- Foot that ties a steel corner bracket to the floor, so that a microscope cabinet cannot walk in an earthquake.
- 400 a year: five for each of 80 microscopes.
- Bracket: an upright angle of 6 mm steel plate with legs 110 mm long, standing on the floor. The foot joins a leg's outer face. Some legs have the bracket's corner at their left end, others at their right.
- Floor anchor: M10 with a Ø26 washer and a 17 mm nut, 82 mm along the leg from the corner and 31 mm out from its face.
- Room: on one side a desk pedestal begins 79 mm from the bracket's face.
- Load: no earthquake level is set. Each 0.1 g on the 535 kg unit gives 525 N. Two brackets share it, pushed outward at up to 170 mm above the floor: about 45 N m on one foot.
- Indoors, dry.

The foot only has to spread one anchor's grip along a bracket leg, so a flat plate does it: S235, laser-cut, 120 × 62 × 6 mm. It welds readily to the bracket and is painted with it.

- **Thickness, 6 mm.** It matches the bracket, so both sides of the weld heat alike. Across the anchor hole, 45 N m gives about 69 MPa (45,000 over 109 × 6²/6) for each 0.1 g. The real earthquake case is still to be tested.
- **Width, 62 mm.** The anchor sits on the centre line with 31 mm of plate beyond it to press on the floor when the bracket is pushed outward. The plate still ends 17 mm short of the desk pedestal.
- **Hole, Ø11 mm.** It clears the M10 anchor. The washer's edge stays 18 mm from the bracket, which leaves room for a socket.
- **One pattern.** With the hole on the centre line, the same plate fits legs of either hand.

The part in FreeCAD (millimetres):

```python
"""Bracket shoe.

The origin is the middle of its underside, on the floor. The bracket's corner lies at x = -60,
and the leg's outer face at y = 31 or y = -31, depending on the leg's hand.
"""

import FreeCAD as App
import Part
from FreeCAD import Vector

BRACKET_T = 6
SHOE_L = 120
SHOE_W = 62
ANCHOR_X = 22


def bore(d, z0, z1, x, y):
    return Part.makeCylinder(d / 2, z1 - z0, Vector(x, y, z0))


def pad(length, width, r, z0, z1):
    """A rectangle with round corners, extruded."""
    box = Part.makeBox(length, width, z1 - z0, Vector(-length / 2, -width / 2, z0))
    corners = [e for e in box.Edges if abs(e.CenterOfMass.z - (z0 + z1) / 2) < 1e-6]
    return box.makeFillet(r, corners)


def make_bracket_shoe():
    shoe = pad(SHOE_L, SHOE_W, 2, 0, BRACKET_T)
    return shoe.cut(bore(11, 0, BRACKET_T, ANCHOR_X, 0))


result = make_bracket_shoe()
Part.show(result)
```
